- Passes a gear motor's torque to the wheel of a pool robot.
- Datum: end face of the motor shaft, on its axis; outward is positive.
- Shaft: stainless steel, 8 mm, standing 52.4 mm out of the motor's face, with a flat 3 mm from the axis over the last 18 mm, and an M3 thread in its end.
- It meshes with an internal ring in the wheel: 52 teeth, module 2, 20°, shifted by 0.3 module, centre distance 40 mm. The ring's teeth reach from 0 to +15 mm, where the wheel's web begins.
- The shaft comes through a side plate from −19 to −0.5 mm, whose bore is 14.5 mm at the outer end and 14.1 mm at the inner. Nothing may rub there.
- 0.6 N m at 120 rpm; 1.4 N m at the current limit. Both directions.
- Runs in pool water with some sand, without grease.
- 60,000 a year.

Centre distance and ring fix the tooth count: 52 − 40 = 12 teeth at module 2, shifted by the same 0.3 module as the ring. At 1.4 N m the teeth push with 1.4 / 0.012 = 117 N. Over 11 mm of width, with a form factor of 0.25, that is about 21 MPa. Acetal carries this, runs wet without grease and doesn't swell much.

I mould it as a cup. A 15 mm hollow leaves about 2.6 mm under the teeth and a 2.5 mm floor, so the wall is even and the teeth come out round. The M3 screw's head sits on that floor, inside the cup and clear of the web.

Behind the teeth a 13 mm hub reaches 17 mm back over the shaft, with a bore that matches the flat. At rest the hub clears the plate by 0.75 mm at the outer end. The teeth are thinned slightly for backlash, since sand gets in.

The bore is cored parallel, with 0.02 mm of play, so that the flat carries over the 15 mm beyond the lead-in. At 1.4 N m the edge of the flat, 2.65 mm from its middle, sees 3 × 1400 / (2.65² × 15) = 40 MPa, and acetal yields at about 65. A draft of 0.55° would open the play to 0.18 mm at the mouth; if only the first 5 mm at the shaft's end then carried the torque, that edge would see 120 MPa. The core is polished lengthwise, and a sleeve pushes the hub off it.

The hub is no thicker because the shaft bends. At 1.4 N m it gives by about 0.17 mm at the plate's outer end, which leaves 0.58 mm for play in the motor's bearings and for the plate's tolerance. A 14 mm hub would clear the plate by 0.25 mm at rest and by only 0.08 mm under that load, and could rub. At 13 mm the wall round the shaft is still 2.3 to 2.5 mm.

The part in build123d (millimetres):

```python
"""Pinion. Its hub passes through the side plate and sits on the flat of the motor's shaft."""

import math
from functools import cache
from build123d import *

MODULE = 2
PINION_TEETH = 12
GEAR_SHIFT = 0.3
BACKLASH = 0.4
PLATE_X = 137
GEAR_X, GEAR_W, PINION_HUB_D = 156, 11, 13  # the hub clears the side plate by 0.75, since the shaft bends
LEAST_DRAFT = 0.55
SHAFT_D = 8
SHAFT_FLAT = 3
CLEAR = {2.2: 2.5, 2.9: 3.3, 3: 3.3, 3.5: 3.9, 4.2: 4.6}
CUT = Mode.SUBTRACT


def lean(height, draft=1.0):
    return abs(height) * math.tan(math.radians(draft))


def polar(r, angle):
    return r * math.cos(math.radians(angle)), r * math.sin(math.radians(angle))


def peg(at, d, z0, z1, draft=0.75):
    """A boss or a core pin along z: d across at z0, narrowing toward z1 by its draft."""
    plane = Plane((*at, z0), z_dir=(0, 0, z1 - z0))
    if not draft:
        return Solid.make_cylinder(d / 2, abs(z1 - z0), plane)
    return Solid.make_cone(d / 2, d / 2 - math.copysign(lean(z1 - z0, draft), draft), abs(z1 - z0), plane)


def turned(profile):
    """A body of revolution about z from its corners: (r, z), or (r, z, radius) where one is rounded."""
    face = Face(Wire.make_polygon([(r, 0, z) for r, z, *_ in profile]))
    for r, z, radius in (corner for corner in profile if len(corner) > 2):
        face = face.fillet_2d(radius, face.vertices().sort_by_distance((r, 0, z))[:1])
    return Solid.revolve(face, 360, Axis.Z)


def d_bore(mouth, floor):
    """The seat for a motor's shaft and its flat: parallel, so that its whole length carries the torque."""
    def section(z, play):
        r, x = SHAFT_D / 2 + play, SHAFT_FLAT + play
        y = math.sqrt(r * r - x * x)
        return Wire([Edge.make_three_point_arc((x, y, z), (-r, 0, z), (x, -y, z)), Edge.make_line((x, -y, z), (x, y, z))])

    return Solid.make_loft([section(mouth, 0.02), section(floor, 0.02)], True)


def gear_outline(teeth, root, tip, thick, z):
    """Involute teeth of 20 degrees, thick along the pitch circle, with one tooth on x."""
    pitch = MODULE * teeth / 2
    base = pitch * math.cos(math.radians(20))

    def involute(r):
        angle = math.acos(min(base / r, 1))
        return math.tan(angle) - angle

    def flank(k, r, side):
        return (*polar(r, 360 * k / teeth + side * math.degrees(thick / 2 / pitch + involute(pitch) - involute(r))), z)

    foot, edges = max(root, base), []
    for k in range(teeth):
        for side in (-1, 1):
            edges.append(Edge.make_three_point_arc(*(flank(k, r, side) for r in (foot, (2 * foot + tip) / 3, tip))))
            if foot > root:
                edges.append(Edge.make_line(flank(k, root, side), flank(k, foot, side)))
        edges += [Edge.make_line(flank(k, tip, -1), flank(k, tip, 1)), Edge.make_line(flank(k, root, 1), flank(k + 1, root, -1))]
    return Wire(edges)


def toothed(teeth, below, above, play, z0, z1):
    """A gear's body, or the room in a ring gear, with draft from z0 to z1."""
    pitch, thick = MODULE * (teeth / 2 + GEAR_SHIFT), MODULE * (math.pi / 2 + 2 * GEAR_SHIFT * math.tan(math.radians(20))) + play
    ends = ((z0, 0), (z1, lean(z1 - z0, 0.65)))
    return Solid.make_loft([gear_outline(teeth, pitch - MODULE * below - less, pitch + MODULE * above - less, thick - 2.8 * less, z) for z, less in ends], True)


@cache
def small_gear():
    """The cup of twelve teeth, open outward."""
    return toothed(PINION_TEETH, 1.25, 0.9, -BACKLASH / 2, 0, GEAR_W) - peg((0, 0), 15, GEAR_W, 2.5, 1)


hub = GEAR_X - PLATE_X - 2
with BuildPart() as p:
    add([small_gear(), peg((0, 0), PINION_HUB_D, 0, -hub, LEAST_DRAFT)])
    add([d_bore(-hub, 0), turned([(0, -hub), (4.7, -hub), (2.7, 2 - hub), (0, 2 - hub)])], mode=CUT)
    Hole(CLEAR[3] / 2)

result = p.part
```
